Operators set a cutting machine from a panel between two upright guard plates. This part is that panel's support and the front and rear walls below it. x forward, y across, z up from the module's base.

- Guards: inner faces at y = ±73, top edges at z = 130. They bend out of a 3 mm floor with a 3 mm inside radius.
- Face plate: 1 mm thick, x = -76 to 73, on top. Toggles stand 20 mm above it and must stay below the guards' edges.
- 12 mm toggles at (-44, ±29); 12 mm buttons at (-1, ±29) and (38, 29); 10 mm speed control at (38, -29). Face-plate screws M3 at (2, ±68).
- Inside threads, M3, in upright faces at x = 78 (front) and x = -81.5 (rear): y = ±68 at z = 22 and 73; y = -26 and 50 at z = 19.
- Rear cable socket: 17 mm body at y = -32, z = 73, four M3 screws on a 20.6 mm square.
- Sparks; 150 a year.

One sheet bent into an upside-down U makes the top and both walls, with no seam above the electronics. The guards close its open sides.

It is 145 mm wide, so 0.5 mm is left at each guard for the powder coat and bending error. The top lies at z = 106. With the face plate, the toggles' tips reach 127, 3 mm below the guards' edges. The walls end at z = 3.5, 0.5 mm above the floor, and their lower corners are rounded to 3 mm to follow the floor's bends, so they can't ride on them. The gap is 0.7 mm at most. Walls with square corners would have to end above the bends, at z = 6.5, and leave a slot 3.5 mm high along the foot of both, where sparks can get in to the electronics.

Sheet of 2 mm 5052 is stiff enough for hands on switches and a pulled cable plug, and bends to a 3 mm inside radius without cracking. All openings are laser-cut in the flat: 12.2 and 10.2 mm for the controls, 17.5 mm for the socket, 3.4 mm for screws. Only two bends follow, then powder coating.

CAD program (build123d, mm):

```python
"""Control cover."""

from build123d import *

CLEARANCE = {3: 3.4, 4: 4.5, 5: 5.5, 6: 6.6, 8: 9}
DRIVE_W = 152
PANEL_T = 3
INNER_Y = DRIVE_W / 2 - PANEL_T
CORNER_X = -3
CORNER_SHIFT = 5
SOCKET_HOLE = 17.5
SOCKET_SCREWS = [(a, b) for a in (-10.3, 10.3) for b in (-10.3, 10.3)]
BEND_R = 3
COVER_X = (-83.5, 80)
COVER_W = 145
COVER_Z = (3.5, 106)  # the walls end 0.5 above the floor, to keep sparks out
COVER_T = 2
CONTROL_POST = 10
CONTROL_POST_Y = INNER_Y - CONTROL_POST / 2
COVER_SCREW_Z = (22, 73)
LEDGE_Y = 12
LEDGE_Z = 19
LEDGE_SCREW = 38
COVER_SCREWS = [(s * CONTROL_POST_Y, z) for s in (-1, 1) for z in COVER_SCREW_Z] + [(LEDGE_Y + s * LEDGE_SCREW, LEDGE_Z) for s in (-1, 1)]
FACE_SCREWS = [(CORNER_X + CORNER_SHIFT, s * CONTROL_POST_Y) for s in (-1, 1)]
TERMINAL_SOCKET = (-32, 73)
CONTROL_ROW, CONTROL_STEP, SWITCH_HOLE, POT_HOLE = 29, 41, 12.2, 10.2
TOGGLES = [(-CONTROL_STEP - 3, CONTROL_ROW), (-CONTROL_STEP - 3, -CONTROL_ROW)]
BUTTONS = [(-1, CONTROL_ROW), (-1, -CONTROL_ROW), (CONTROL_STEP - 3, CONTROL_ROW)]  # start, stop, reset
POT = (CONTROL_STEP - 3, -CONTROL_ROW)
DOWN = (Align.CENTER, Align.CENTER, Align.MAX)
CUT = Mode.SUBTRACT


def spots(side, at, points=((0, 0),)):
    """Places on the face that looks toward side ("+X", "-Z" ...), with z out of the face. points: the other two coordinates, in order."""
    axis = "XYZ".index(side[1])
    out = [int(side[0] + "1") * (k == axis) for k in range(3)]
    return [Plane((*p[:axis], at, *p[axis:]), x_dir=(0, 1, 0) if axis == 0 else (1, 0, 0), z_dir=out).location for p in points]


def around(centre, points):
    return [(centre[0] + a, centre[1] + b) for a, b in points]


def both(size):
    return (-size / 2, size / 2)


def drill(places, d, depth):
    with Locations(*places):
        Cylinder(d / 2, depth, align=DOWN, mode=CUT)


def extruded(axis, sketch, span, mode=Mode.ADD):
    """The sketch, drawn in the other two coordinates, from span[0] to span[1] along the axis."""
    plane = {"X": Plane.YZ.offset(span[0]), "Y": Plane.XZ.offset(-span[1]), "Z": Plane.XY.offset(span[0])}[axis]
    extrude(plane * sketch, span[1] - span[0], dir=plane.z_dir, mode=mode)


def bent_section(path, t, r):
    """A sheet of thickness t along the middle line path, bent to an inside radius r."""
    with BuildSketch(mode=Mode.PRIVATE) as s:
        with BuildLine():
            FilletPolyline(*path, radius=r + t / 2)
        trace(line_width=t)
    return s.sketch


COVER_PATH = [(COVER_X[0] + COVER_T / 2, COVER_Z[0]), (COVER_X[0] + COVER_T / 2, COVER_Z[1] - COVER_T / 2), (COVER_X[1] - COVER_T / 2, COVER_Z[1] - COVER_T / 2), (COVER_X[1] - COVER_T / 2, COVER_Z[0])]


def control_holes(top, depth):
    drill(spots("+Z", top, TOGGLES + BUTTONS), SWITCH_HOLE, depth)
    drill(spots("+Z", top, [POT]), POT_HOLE, depth)
    drill(spots("+Z", top, FACE_SCREWS), CLEARANCE[3], depth)


with BuildPart() as p:
    extruded("Y", bent_section(COVER_PATH, COVER_T, BEND_R), both(COVER_W))
    fillet(p.edges().filter_by(Axis.X).group_by(Axis.Z)[0], BEND_R)  # the walls' lower corners follow the floor's bends
    drill(spots("-X", COVER_X[0], COVER_SCREWS), CLEARANCE[3], COVER_X[1] - COVER_X[0])
    drill(spots("-X", COVER_X[0], [TERMINAL_SOCKET]), SOCKET_HOLE, COVER_T)
    drill(spots("-X", COVER_X[0], around(TERMINAL_SOCKET, SOCKET_SCREWS)), CLEARANCE[3], COVER_T)
    control_holes(COVER_Z[1], COVER_T)

result = p.part
```
